Please design the stator core for a hoist motor that runs on 400 V three-phase, 50 Hz. It carries two windings in the same slots: two poles for lifting at 0.4 kW and eight poles for creeping. 2,000 a year.

Each winding fills about 27 mm² of every slot. Add a liner of 0.18 mm on the walls, a 0.5 mm strip between the windings and another, 3.7 mm wide, that closes the slot toward the rotor. The wires go in from the bore.

The rotor is 55.4 mm across and 76 mm long. Outside, the core sits in an aluminium shell bored to 96 mm, to which it passes its heat and its torque. It must not turn there, hot or cold; the windings may reach 140 °C before a thermal switch opens. Between its cooling grooves the shell has a solid rib 9 degrees above the horizontal, where an M5 screw can reach the middle of the core.

Two windings decide the number of slots. Eight poles and three phases need 24 for one slot per pole and phase; the two-pole winding then gets four.

The core is a 76 mm stack of 0.5 mm M400-50A sheets, stamped and interlocked in the die. The bore is 56 mm, for an air gap of 0.3 mm.

Each slot widens from 4.3 to 7.2 mm over a depth of 11.6 mm. That holds both windings with their insulation, and leaves teeth of nearly even width, 3.3 to 3.5 mm. With two poles much of the flux runs round behind the slots, so 7.4 mm of steel stay there. The slot's mouth is 1.8 mm, enough for the wires and too narrow for the closing strip.

The outside is ground to 96.09 mm for a shrink fit. Aluminium grows faster than steel, and the fit is lost at 0.09 / (96 x 11e-6) = 85 K of warming. A drilled seat, 5.2 mm across and 2.5 mm deep before its cone, therefore takes a set screw through the shell's rib.

The model, in CadQuery:

```python
"""Stator core."""

import math
import cadquery as cq

SHRINK = 0.09
STATOR_D = 96
STATOR_BORE = 56
STACK_L = 76
STATOR_SLOTS = 24
STATOR_SCREW_ANGLE = 9
STATOR_SCREW_HOLE = (5.2, 2.5)
SLOT_ENDS = (29, 4.3, 0.3), (40.6, 7.2, 1.2)  # radius, width and corner of a slot's inner end, just behind its mouth, and of its bottom

DRILL_POINT = 31


def stator_slot():
    """One slot on +x."""
    (mouth, narrow, mouth_corner), (bottom, wide, bottom_corner) = SLOT_ENDS
    return (
        cq.Sketch()
        .polygon(
            [
                (mouth, -narrow / 2),
                (bottom, -wide / 2),
                (bottom, wide / 2),
                (mouth, narrow / 2),
                (mouth, -narrow / 2),
            ]
        )
        .vertices("<X")
        .fillet(mouth_corner)
        .reset()
        .vertices(">X")
        .fillet(bottom_corner)
        .reset()
    )


def stator_stack():
    slots = cq.Workplane("XY").polarArray(0, 0, 360, STATOR_SLOTS).placeSketch(stator_slot()).extrude(STACK_L)
    mouths = cq.Workplane("XY").polarArray(STATOR_BORE / 2, 0, 360, STATOR_SLOTS).rect(4, 1.8).extrude(STACK_L)
    return (
        cq.Workplane("XY")
        .circle((STATOR_D + SHRINK) / 2)
        .circle(STATOR_BORE / 2)
        .extrude(STACK_L)
        .cut(slots)
        .cut(mouths)
    )


d, depth = STATOR_SCREW_HOLE
floor = STATOR_D / 2 - depth
hole = (
    cq.Workplane("XY", origin=(0, 0, STACK_L / 2))
    .polyline(
        [
            (STATOR_D / 2 + 1, 0),
            (STATOR_D / 2 + 1, d / 2),
            (floor, d / 2),
            (floor - d / 2 * math.tan(math.radians(DRILL_POINT)), 0),
        ]
    )
    .close()
    .revolve(360, (0, 0), (1, 0))
    .rotate((0, 0, 0), (0, 0, 1), STATOR_SCREW_ANGLE)
)

result = stator_stack().cut(hole)
```
